A drone's electronics lie under a removable cover in the top of its fuselage, and this part must support that cover and its seal from below. The skin is 1.2 mm thick, with an opening of 154 × 298 mm and 12 mm corners. It is flat across; lengthwise, from the opening's middle, its outer face follows the points (−222, −30), (−130, 0), (97, −35) and (214, −91) mm, blended at 310 mm radius at the second and 860 mm at the third. The 1.2 mm cover has six M3 screws, square to the surface, at 66 mm either side and at −108, 0 and 108 mm along; its bosses end 8 mm below the outer face. A 2 mm foam seal just inside the opening's edge should be squeezed by 30%. Boards of 130 × 96 mm must come out through the opening. It flies in rain; 100 are needed a year.

The frame has to follow a curve and carry six lugs at different angles, so I sinter it from nylon powder, which needs no mould at 100 a year.

An 11 mm wide, 1.5 mm thick flange bonds under the skin. Inside it a shelf lies 2.6 mm below the outer face. The cover's underside is at 1.2 mm, so the foam has 1.4 mm left of its 2, which is the 30% asked. The bosses stop on the lugs at 8 mm depth, so the screws cannot crush the seal further. But the screws stand inside the seal, at 66 mm where the shelf ends at 69 mm, so under bare heads rain would creep down their holes onto the electronics. Each screw therefore gets a rubber-faced sealing washer under its head. With a washer 1 mm thick and the bosses' 8 mm, a 12 mm screw still reaches 3 mm into its insert, which is enough to squeeze foam.

A 1.5 mm wall runs round the frame down to 11 mm depth and stiffens the shelf between screws. Each lug is 17 × 9 × 6 mm, grows out of that wall and takes a melted-in M3 insert in a 4 mm hole. Opposite lugs stand only 123 mm apart, less than a board's 130 mm, so boards lift out between neighbouring pairs, where a little over 96 mm is free. That is only 0.3 mm more than a level board needs, and sintering may use it up, so a board must be tipped, one long edge first: at 20° its 96 mm take up only 90 mm.

The model, in build123d:

```python
"""Cover ledge. A frame that is bonded under the opening: flange, rebate for the gasket, stiffening wall, and a lug for each screw.

The saddle is the top of the fuselage, in which the opening lies. x runs across, y lengthwise and z up;
the opening's middle lies at y = 236, and the brief's height 0 at z = 187.
"""

import math
from functools import cache
from build123d import *

POD_WALL = 1.2
BOND = 0.1
SIDES = LEFT, RIGHT = 1, -1
POD_HALF = 140
SADDLE_LINE = [(-150, 98, 0), (-74, 98, 230), (14, 157, 130), (106, 187, 310), (333, 152, 860), (450, 96, 0)]
COVER_Y, COVER_SIZE, COVER_LAP = 236, (154, 298), 8
COVER_R = 12
LEDGE_LAP = 12
COVER_PITCH = 108
COVER_SCREWS = [(s * 66, COVER_Y + k * COVER_PITCH) for k in (-1, 0, 1) for s in SIDES]  # inside the seal: a sealing washer under each head
LEDGE_T = 1.5
COVER_BOSS = 8
COVER_LUG = (17, 9, 6)
GASKET_SEAT = POD_WALL + 1.4
INSIDE = POD_WALL + BOND


@cache
def saddle_side(wall=0.0):
    with BuildSketch(Plane.YZ) as side:
        Polygon((SADDLE_LINE[0][0], 60), (SADDLE_LINE[-1][0], 60), *(p[:2] for p in SADDLE_LINE[::-1]), align=None)
        for y, z, blend in SADDLE_LINE[1:-1]:
            fillet(side.vertices().sort_by_distance((y, z, 0))[0], blend)
        if wall:
            offset(amount=-wall)
    return side.sketch.face()


HANGING = (Align.CENTER, Align.CENTER, Align.MAX)
FAR = 2000


def window(place, size, radius, low, high, grow=0.0):
    """A prism with round corners that stands on a place."""
    with BuildPart() as prism:
        with BuildSketch(Plane(place).offset(low)):
            RectangleRounded(size[0] + 2 * grow, size[1] + 2 * grow, max(radius + grow, 3))
        extrude(amount=high - low)
    return prism.part


def cover_window(grow):
    return window(Pos(0, COVER_Y), COVER_SIZE, COVER_R, 80, 200, grow)


def on_saddle(x, y):
    """A place on the saddle's top, z outward."""
    edge = next(e for e in saddle_side().edges() if e.center().Z > 90 and ((e @ 0).Y - y) * ((e @ 1).Y - y) <= 0)
    point = edge.closest_points(Edge.make_line((0, y, 0), (0, y, FAR)))[0]
    way = edge.tangent_at(point)
    return Pos(x, y, point.Z) * Rot(math.degrees(math.atan(way.Z / way.Y)), 0, 0)


def cover_layer(top, bottom, outer, inner=None):
    """What lies between two depths under the saddle's top, from one outline round the cover's opening in to another."""
    layer = Solid.extrude(Pos(-POD_HALF, 0, 0) * (saddle_side(top) - saddle_side(bottom)).face(), (2 * POD_HALF, 0, 0))
    return layer & (cover_window(outer) if inner is None else cover_window(outer) - cover_window(inner))


with BuildPart() as ledge:
    add(cover_layer(INSIDE, INSIDE + LEDGE_T, LEDGE_LAP, 1))
    add(cover_layer(GASKET_SEAT, GASKET_SEAT + LEDGE_T, 1.5, -COVER_LAP))
    add(cover_layer(INSIDE + 0.5, COVER_BOSS + 3, 0.5 + LEDGE_T, 0.5))
    for x, y in COVER_SCREWS:
        with Locations(on_saddle(x, y) * Pos(0, 0, -COVER_BOSS)):
            with Locations((math.copysign(4, x), 0)):
                Box(*COVER_LUG, align=HANGING)
            Cylinder(2, COVER_LUG[2], align=HANGING, mode=Mode.SUBTRACT)  # M3 insert

result = ledge.part
```
